The feed pipe of a water cannon needs a threaded end, so that its shut-off valve can be taken off.

- One end is welded to a stainless pipe bend, 76.2 mm outside and 66.7 mm inside.
- The other end takes the valve's union nut: G2 1/2, engaged over 20 mm. A flat gasket, 72 mm outside and 60 mm inside, seals on the end face.
- The valve can stand anywhere from 40 to 60 mm from the bend.
- Working pressure is 10 bar, and test pressure 15 bar. The hose's pull is taken elsewhere.
- Fire water may be dirty or salty and is left standing in the pipe.

Thirty a year.

Standing, dirty water and a weld to stainless pipe both point to stainless, so I turn the nipple from 316L tube. The commoner 304 doesn't stand up to the salty water, which pits it when left standing, first under the gasket and beside the weld. The weld takes 316L filler, with argon inside the pipe to keep the root from scaling, and I ask the bend's designer for the same grade. Salt left standing can in time pit 316L too, so after salty water the pipe must still be flushed with fresh. Its bore stays at 66.7 mm, the same as the bend's, and leaves no step in the flow.

The thread decides the wall. G2 1/2 has a root diameter of 72.2 mm, which leaves 2.8 mm over the bore. At 15 bar the hoop stress there is 1.5 × 66.7 / (2 × 2.8) = 18 MPa, so the pressure is no concern.

The length is 47 mm. The first 16 mm keep the full 76.2 mm for the weld, with a 3.25 mm chamfer on the edge, which leaves 1.5 mm of the 4.75 mm wall to fuse at the root. A chamfer of 1 mm would leave 3.75 mm square, and a TIG weld from outside fuses only about 3 mm, so a crevice would stay open to the water at the root. The last 30 mm are turned to 75.2 mm and carry 23 mm of thread, 3 mm more than the nut engages, so it tightens on the gasket before it runs out of thread. The plain length between keeps the weld's heat away from the thread. The end is faced square for the gasket, and a 1.5 mm chamfer starts the nut.

The part in CadQuery (millimetres):

```python
"""Pipe nipple."""

import cadquery as cq

G_PIPE = 75.184
PIPE_D = 76.2
PIPE_BORE = 66.7
NIPPLE_L = 47
PIPE_THREAD = 23
WELD_CHAMFER = 3.25  # leaves 1.5 of the wall to fuse at the root
THREAD_CHAMFER = 1.5


def make_pipe_nipple():
    # G2 1/2, stainless steel 316L
    return (
        cq.Workplane("XZ")
        .polyline(
            [
                (PIPE_BORE / 2, 0),
                (PIPE_D / 2 - WELD_CHAMFER, 0),
                (PIPE_D / 2, WELD_CHAMFER),
                (PIPE_D / 2, NIPPLE_L - PIPE_THREAD - 8),
                (G_PIPE / 2, NIPPLE_L - PIPE_THREAD - 7),
                (G_PIPE / 2, NIPPLE_L - THREAD_CHAMFER),
                (G_PIPE / 2 - THREAD_CHAMFER, NIPPLE_L),
                (PIPE_BORE / 2, NIPPLE_L),
            ]
        )
        .close()
        .revolve(360, (0, 0), (0, 1))
    )


result = make_pipe_nipple()
```
